- The middle reduction in a toy car's gearbox: takes the drive from a small pinion and passes it to the axle's wheel.
- Turns freely on a fixed steel dowel, 2 mm dia, at about 1,100 rpm in both directions.
- Datum: the outer of the two bosses that hold it endways; the other is at 6.5 mm.
- Driven by a nylon pinion, 12 teeth, from 3.5 to 6.9 mm.
- Drives a nylon wheel, 36 teeth, from 0.3 to 3.0 mm.
- Both mates turn on one line, 12 mm from the dowel. Module 0.5, 20° pressure angle; pinions are shifted by +0.3, wheels by -0.3.
- Worst load: the stalled motor puts 0.11 N m on the driven wheel.
- Greased, indoors, some dust. 150,000 a year.

At 12 mm centres and module 0.5, each mesh has 48 teeth in all. The piece therefore needs a 36-tooth wheel and a 12-tooth pinion, which reduces 3:1 at each mesh.

Both mates are nylon, so I mould this one in acetal: unlike plastics wear each other less. Moulding it in one piece keeps wheel and pinion in line without a joint.

The wheel is 2.7 mm wide. The pinion is 3.4 mm long, so it meets at least 2.6 mm of its mate's face with the end play taken up either way. The whole is 6.1 mm long and has 0.4 mm of play.

The pinion carries 0.11 / 0.009 = 12 N. With a form factor of 0.3 that is 12 / (2.7 x 0.5 x 0.3) = 30 MPa at the tooth root, which acetal stands.

A ring-shaped dish leaves a 1.4 mm web, so the wheel sinks less as it cools. The bore is 2.1 mm.

The part in build123d (millimetres):

```python
"""Second cluster. z = 0, where wheel and pinion meet, lies 3.6 mm from the outer boss with the end play shared equally; z points to the other boss."""

from functools import cache
from math import acos, atan2, cos, degrees, radians, sin, tan
from build123d import *

CUT = Mode.SUBTRACT


def polar(centre, radius, angle):
    return centre[0] + radius * cos(radians(angle)), centre[1] + radius * sin(radians(angle))


FINE = 0.1
DOWEL_D = 2
MODULE, SHIFT, BACKLASH = 0.5, 0.3, 0.08
PINION_TEETH = 12
WHEEL_TEETH = 36
FACE = 2.7
PINION_FACE = 3.4


def outline(corners, inset=0):
    """A face through corners (u, v) or (u, v, radius), set in all round."""
    points = [Vector(c[0], c[1]) for c in corners]
    way = 1 if sum(a.cross(b).Z for a, b in zip(points, points[1:] + points[:1])) > 0 else -1
    stops = []
    for k, corner in enumerate(corners):
        before, after = (points[k] - points[k - 1]).normalized(), (points[(k + 1) % len(points)] - points[k]).normalized()
        turn = atan2(before.cross(after).Z, before.dot(after))
        left = Vector(-before.Y - after.Y, before.X + after.X).normalized()
        tip = points[k] + left * (way * inset / cos(turn / 2))
        if len(corner) == 2:
            stops.append([tip])
            continue
        hand = 1 if turn > 0 else -1
        radius = max(corner[2] - hand * way * inset, 0.15)
        leg = radius * tan(abs(turn) / 2)
        stops.append([tip - before * leg, tip + left * (hand * radius * (1 / cos(turn / 2) - 1)), tip + after * leg])
    edges = []
    for stop, following in zip(stops, stops[1:] + stops[:1]):
        if len(stop) == 3:
            edges.append(Edge.make_three_point_arc(*stop))
        edges.append(Edge.make_line(stop[-1], following[0]))
    return Face(Wire(edges))


def teeth(count):
    """Involute spur gear, 20 degrees, with a tooth on +x. Pinions are shifted out, wheels in."""
    shift = SHIFT if count == PINION_TEETH else -SHIFT
    pitch = MODULE * count / 2
    base, tip, root = pitch * cos(radians(20)), pitch + MODULE * (1 + shift), pitch - MODULE * (1.25 - shift)

    def half_angle(radius):
        pressure = acos(min(base / radius, 1))
        thickness = MODULE * (radians(90) + 2 * shift * tan(radians(20))) - BACKLASH / 2
        return degrees(thickness / 2 / pitch + tan(radians(20)) - radians(20) - tan(pressure) + pressure)

    start = max(base, root + 0.15)
    flank = [(radius, half_angle(radius)) for radius in (root, start, (start + tip) / 2, tip)]
    edges = []
    for k in range(count):
        up, down, following = ([polar((0, 0), radius, 360 * n / count + side * half) for radius, half in flank] for n, side in ((k, -1), (k, 1), (k + 1, -1)))
        edges += [Edge.make_line(*up[:2]), Edge.make_three_point_arc(*up[1:]), Edge.make_line(up[3], down[3]),
                  Edge.make_three_point_arc(*down[:0:-1]), Edge.make_line(down[1], down[0]), Edge.make_line(down[0], following[0])]
    return Face(Wire(edges))


def turned(corners, mode=Mode.ADD):
    """Revolves a half section (radius, z) about z."""
    return revolve(Plane.XZ * outline(corners), Axis.Z, mode=mode)


def shaft_hole(d, z0, z1, lead=0.3):
    """Cuts a hole along z with a lead-in at both ends."""
    return turned([(0, z0), (d / 2 + lead, z0), (d / 2, z0 + lead), (d / 2, z1 - lead), (d / 2 + lead, z1), (0, z1)], CUT)


def cluster(pinion_face, hole):
    """A wheel from z = 0 up, dished on top, with its pinion below."""
    with BuildPart() as gear:
        extrude(teeth(WHEEL_TEETH), FACE)
        extrude(teeth(PINION_TEETH), -pinion_face)
        turned([(3, FACE), (3.2, 1.4), (6.6, 1.4), (6.8, FACE)], CUT)
        shaft_hole(hole, -pinion_face, FACE)
    return gear.part


@cache
def make_second_cluster():
    return cluster(PINION_FACE, DOWEL_D + FINE)


result = make_second_cluster()
```
